- Job: carries the line of a robot's light strip upward, as a dark, unlit strip beside the card desk. One on each side, 400 a year.
- Datum: the robot's middle plane and upright axis, heights from the floor.
- Light strip: 6 mm thick, ends at 802.
- Desk, from 940 up: flat flank at x = 124 at its rear end, leaning in by 1 degree toward the front. There a cheek stands out from it with its front face 62 ahead of the axis and a radius of 1.5 at its root. The flank's front edge, rounded at 12, is 142 ahead at 1,006 high, 90 at 1,090 and 84 at 1,120.
- Front shell: from 802 to 937 its edge is at x = 130.6.
- Shield: also ends at 937. Its flank runs back to 94 ahead of the axis, and is at x = 123.4 there.
- Visible 1 mm seams to strip and cheek. The trim ends just below 1,121.
- No load but wiping.

Seen from the front, the trim must look like the light strip switched off, so it has the same 6 mm thickness. With 0.1 mm of glue at its rear edge its outer face is at 130.1 mm, 0.5 mm inside the shell's edge. The glue also fills the flank's lean, up to about 0.6 mm at the front, and about 0.7 mm at the top front corner, which reaches over the rounding of the desk's edge.

All its surfaces are flat, so it is laser-cut from dark acrylic sheet. The sheet is extruded, which keeps its thickness within 0.3 mm; cast sheet may be 1 mm over, and would foul the shell's edge. The beam leaves a glossy edge, and that edge is what visitors see. The cut also leaves stress in it, which glue or an alcohol wipe can craze, so the trims are annealed at 70 to 80 °C for at least two hours, and cooled slowly, before they are bonded. No tool is needed.

It starts at 803 mm, one seam above the light, and is 317 mm long. The rear edge is straight and keeps 1.1 mm off the cheek. The radius at the root reaches 0.4 mm under it, but rises only 0.05 mm there, within the glue. The front edge tapers the strip from 37 mm at the foot to 29 mm at the desk's lower edge and 11 mm at the top, since the desk slopes back there. Corners have a 2 mm radius, so they do not chip or catch a cloth. The plate is the same from both faces, so one cut shape serves left and right.

CAD program (build123d, mm):

```python
"""Side trim. It is bonded to the card desk's flank, one seam off the cheek.

x runs to the robot's rear, from 0.1 mm ahead of the cheek's face; y runs up, from 803 mm above the floor; z runs through the sheet.
"""

from build123d import *

SEAM = 1
WAIST_Z = 937  # where shield and front shell end
STRIP_W = 6
LIGHT_TOP = 802
TRIM_TOP = 1120

with BuildPart() as trim:
    with BuildSketch() as outline:
        Polygon((-SEAM, 0), (-SEAM, TRIM_TOP - LIGHT_TOP - SEAM), (-12, TRIM_TOP - LIGHT_TOP - SEAM), (-30, WAIST_Z - LIGHT_TOP), (-38, 0), align=None)
        fillet(outline.vertices(), 2)
    extrude(amount=STRIP_W)

result = trim.part
```
